A cockpit has a raised floor over its control linkages, and many small supports hold it up. Make one pattern that serves everywhere.

- Deck below: 12 mm aluminium, tapped M8, two screws 100 mm apart.
- Raised floor: 10 mm aluminium, its underside 210 mm above the deck, held by two countersunk M6 × 16 screws 100 mm apart.
- The supports are fixed to the deck first, from above, and the floor is laid on them afterwards.
- Load on one support: 1 kN downward, and 450 N level in one direction. Other supports, turned a quarter, take the level load at right angles to that.
- Linkages and leads run between the supports, so they should be thin in one direction.
- 252 a year, the most numerous part of its kind in the cockpit.

Since each support needs to be stiff in one level direction only, it can be a plate on edge. I bend a 150 mm wide strip of 6 mm S235 into a Z. Two bends make foot, web and top, with no welding, which matters at 252 a year.

The foot and the top flange point opposite ways. In a C shape the flange would lie over the foot's screws and block the key.

The two pairs of screws are 60 mm apart in plan. A downward load of 1 kN therefore bends the web with about 31 N·m, or 34 MPa. The level load acts along the 150 mm width, where 450 N × 210 mm gives only 4 MPa.

The top flange is tapped M6 through its 6 mm, which is what a 16 mm screw reaches through the 10 mm floor. The foot has 10 mm holes, to take up scatter.

CAD program (CadQuery, mm):

```python
"""Floor stool. It is drawn at its height in the machine: the deck's top, on which the foot stands, is z = 3890."""

import cadquery as cq

SIDES = (1, -1)

DECK_TOP = 3890
RAISED_Z = 4110
RAISED_T = 10
STOOL_T = 6
STOOL_TOP = RAISED_Z - RAISED_T
STOOL_SCREWS, STOOL_TAPS = ([(x, s * 50) for s in SIDES] for x in (32, -28))
INNER_RADIUS = STOOL_T
OUTER_RADIUS = INNER_RADIUS + STOOL_T

# the folded sheet, from the foot up the web to the top flange
stool = (
    cq.Workplane("XZ")
    .moveTo(50, DECK_TOP)
    .lineTo(OUTER_RADIUS, DECK_TOP)
    .tangentArcPoint((0, DECK_TOP + OUTER_RADIUS), relative=False)
    .lineTo(0, STOOL_TOP - OUTER_RADIUS)
    .tangentArcPoint((-INNER_RADIUS, STOOL_TOP - STOOL_T), relative=False)
    .lineTo(-50, STOOL_TOP - STOOL_T)
    .lineTo(-50, STOOL_TOP)
    .lineTo(-INNER_RADIUS, STOOL_TOP)
    .tangentArcPoint((STOOL_T, STOOL_TOP - OUTER_RADIUS), relative=False)
    .lineTo(STOOL_T, DECK_TOP + OUTER_RADIUS)
    .tangentArcPoint((OUTER_RADIUS, DECK_TOP + STOOL_T), relative=False)
    .lineTo(50, DECK_TOP + STOOL_T)
    .close()
    .extrude(75, both=True)
)

# screw holes in the foot
screws = cq.Workplane("XY", origin=(0, 0, DECK_TOP)).pushPoints(STOOL_SCREWS).circle(10 / 2).extrude(STOOL_T)

# M6 tapped holes through the top flange
taps = cq.Workplane("XY", origin=(0, 0, STOOL_TOP)).pushPoints(STOOL_TAPS).circle(6 / 2).extrude(-STOOL_T)

result = stool.cut(screws).cut(taps)
```
